An elastic stop ring has to stand well inside a ball-screw stage, and this part holds it there. All lengths count from the inner face of the stage's aluminium end plate, which has a seat 15.1 mm in diameter and 2 mm deep, its floor open in the middle up to 13.6 mm across. The ring is 15 mm outside, 10 mm inside and 5 mm long, and its free face must be 26.5 mm from the plate. An 8 mm screw turns through the middle. The nut's screw heads leave a clear circle of 15.5 mm around it. When the nut hits the ring, 700 N presses along the axis. Twenty are needed a year.

The length follows from the stop: 2 mm in the seat plus 26.5 mm, less the ring's 5 mm, gives 23.5 mm. A 1 mm spigot on top, 9.9 mm in diameter, centres the ring and keeps it off the screw.

The outside is 15 mm, the same as the ring, so its whole face is backed up and the nut's screw heads still pass. The bore of 8.4 mm leaves 0.2 mm around the screw and 0.75 mm of wall in the spigot.

Strength decides nothing here: 700 N on a section of 121 mm² is 5.8 MPa. The foot, 14.4 mm across inside its chamfer, bears only on the rim round the 13.6 mm opening; that is 17.6 mm² and 40 MPa, far below the roughly 275 MPa at which the plate's aluminium yields. I therefore choose free-cutting steel, which turns and drills quickly from bar, and blacken it against rust. A 0.3 mm chamfer leads the plain end into its seat, where it is glued.

CAD program (FreeCAD, mm):

```python
"""Long spacer, up from its plain end: z = 0 is the seat's floor, 2 mm below the plate's inner face."""

import FreeCAD as App
import Part
from FreeCAD import Vector

BOND_GAP = 0.1
TRAVEL = 25
OVERRUN = 1.5
X_HALF = 68
NUT_BLOCK_X = (-15, 11)
BUFFER_D, BUFFER_BORE, BUFFER_L = 15, 10, 5
SPACER_BORE, SPACER_SINK, SPACER_SPIGOT = 8.4, 2, 1  # the steel tube that carries it
BUFFER_TIP = TRAVEL + OVERRUN - NUT_BLOCK_X[0]


def rod(d, z0, z1):
    return Part.makeCylinder(d / 2, z1 - z0, Vector(0, 0, z0))


def spacer_length(half):
    return half + SPACER_SINK - BUFFER_TIP - BUFFER_L


length = spacer_length(X_HALF)
spacer = Part.makeCone((BUFFER_D - 0.6) / 2, BUFFER_D / 2, 0.3)
spacer = spacer.multiFuse([
    rod(BUFFER_D, 0.3, length),
    rod(BUFFER_BORE - BOND_GAP, length, length + SPACER_SPIGOT),
]).removeSplitter()
spacer = spacer.cut(rod(SPACER_BORE, 0, length + SPACER_SPIGOT))

result = spacer
Part.show(result)
```
